A simulator's cockpit stands above the main floor, to leave room for actuators and cables. Four bearers running fore and aft carry it.

- The main floor is 10 mm aluminium plate, which can be tapped anywhere. The underside of the cockpit's aluminium floor is 200 mm higher, and is welded to the bearers.
- The cockpit floor is 2,340 mm long, and its front is a half circle of 1,170 mm radius.
- Measured sideways from the centreline, keep clear the strips from 0 to 100 mm and from 223 to 817 mm, on both sides. The cockpit's edge is at 1,150 mm.
- Cockpit and crew weigh about 1.2 t: 3 kN down on each bearer, with 1.5 kN sideways at its top when the deck accelerates at 0.5 g.
- The cockpit must come off the main floor as a unit, released from above.
- 80 bearers a year.

An unequal angle does this with one cut: its 200 mm leg is the height and its 100 mm leg is the foot. It fits the free strip between 100 and 223 mm. I choose 6063-T6 aluminium, which welds to the cockpit floor, 6 mm thick and 1,800 mm long.

The sideways load decides the thickness. At the root of the upright, 1.5 kN × 194 mm over a section of 1,800 × 6 mm gives 27 MPa. The weight itself hardly stresses it. The foot bends harder, since only four screws hold it. Pushed away from its foot, the bearer tips on its heel and pulls each screw with 1.5 kN × 200 / 60 / 4 = 1.25 kN. With 54 mm from screw to upright, and some 120 mm of foot sharing the load of each screw, that gives 94 MPa. The alloy yields at about 170 MPa, so 6 mm is enough.

A box section would hide its lower screws. The open angle leaves the foot in reach from above, so four M8 screws go down through it, each under an access hole in the cockpit floor. The centre console and the instrument panel cover six of the 16 holes, and come off first. They lie 60 mm from the heel, clear of the upright for a long key.

The holes, at 200, 700, 1,100 and 1,600 mm, are symmetrical about the middle. One piece therefore serves both sides, turned end for end. It is sawn and drilled in a jig.

The part in CadQuery (millimetres):

```python
"""Cockpit bearer. x runs along it from one end, y from its heel across the foot, z up from the main floor.

The heels stand 200 and 950 mm to each side of the cockpit's centreline, with the feet toward it.
"""

import cadquery as cq

CLEAR = {3: 3.4, 5: 5.5, 6: 6.6, 8: 9, 10: 11, 12: 13.5, 16: 17.5, 24: 26}  # ISO 273 medium
FOOT_T = 6
BEARER_ANGLE = (100, 200, FOOT_T)
BEARER_LENGTH = 1800
BEARER_SCREWS = (200, 700, 1100, 1600)

w, h, wall = BEARER_ANGLE
piece = (
    cq.Workplane("YZ")
    .polyline([(0, 0), (w, 0), (w, wall), (wall, wall), (wall, h), (0, h)])
    .close()
    .extrude(BEARER_LENGTH)
)
holes = (
    cq.Workplane("XY")
    .pushPoints([(x, 60) for x in BEARER_SCREWS])
    .circle(CLEAR[8] / 2)
    .extrude(wall)
)

result = piece.cut(holes)
```
